Hub for the rubber-tyred drive wheel of a small floor toy. Datum: the wheel's middle plane.

- Axle: steel, 1.5 mm, knurled. Its shoulder is at −1.8 mm and its end at +2.2 mm; a fixed stop stands at +2.4 mm. The hub goes on up to the shoulder and must then turn with the axle.
- Tyre: natural rubber, 14 mm outside, 3 mm wide, 10.6 mm inside as moulded. Round the middle of its bore runs a groove 0.35 mm deep, 1 mm wide at the bottom, with 45° sides. It is put on by hand and must stay on.
- A wall of the wheel's well stands at −2.1 mm.
- Torque 6 mN·m if the tyre is held, in both directions. Speed up to 660 rpm.
- Dust, hair and a little grease.
- Quantity: 400,000 a year.

The hub has to grip a knurl, hold a tyre and weigh little. Moulded acetal does this: it is tough enough to be pressed on a knurl without cracking, and grease does not harm it.

The rim is 11 mm across, 0.4 more than the tyre's bore, so the stretched rubber grips it. A rib 0.35 mm high fits the tyre's groove and keeps it from walking off. Its sides slope at 45 degrees, so the tyre can be pushed over it. The mould parts on this rib, where the tyre hides the line.

The boss is 3.6 mm long, from the shoulder to 0.6 mm short of the stop, and so even about the wheel's middle. It is 3.4 mm across with a 1.45 mm bore, chamfered on the side that goes on first. A 1.2 mm web joins it to a 1 mm rim, so the walls stay even and cool without sinks.

The model, in CadQuery:

```python
"""Wheel hub."""

import cadquery as cq

PLAY = 0.1  # from the toy's middle to the axle's inner end; also the bore's chamfer, and the draft of boss and rim
AXLE_D = 1.5
AXLE_END = 4
AXLE_LENGTH = 13.6
PRESS = 0.05
TRACK = 23
WHEEL_WIDTH = 3
HUB_D, HUB_RIM, HUB_WEB, HUB_BOSS_D, HUB_RIB, HUB_RIB_WIDTH = 11, 1, 1.2, 3.4, 0.35, 1
HUB_IN = PLAY + AXLE_LENGTH - AXLE_END
HUB_OUT = TRACK - HUB_IN


def hub_rim(r):
    """The rim's outline, with the rib that keeps the tyre on."""
    half, rib_half = WHEEL_WIDTH / 2, HUB_RIB_WIDTH / 2
    return [(r, -half), (r, -rib_half - HUB_RIB), (r + HUB_RIB, -rib_half), (r + HUB_RIB, rib_half), (r, rib_half + HUB_RIB), (r, half)]


bore, hub, inner, half, web = (AXLE_D - PRESS) / 2, HUB_BOSS_D / 2, HUB_D / 2 - HUB_RIM, WHEEL_WIDTH / 2, HUB_WEB / 2
low, high, lead = HUB_IN - TRACK / 2, HUB_OUT - TRACK / 2, PLAY
profile = [
    (bore, low + lead),
    (bore + lead, low),
    (hub - PLAY, low),
    (hub, -web),
    (inner - PLAY, -web),
    (inner, -half),
    *hub_rim(HUB_D / 2),
    (inner, half),
    (inner - PLAY, web),
    (hub, web),
    (hub - PLAY, high),
    (bore, high),
]
wheel = cq.Workplane("XZ").polyline(profile).close().revolve(360, (0, 0), (0, 1))

result = wheel
```
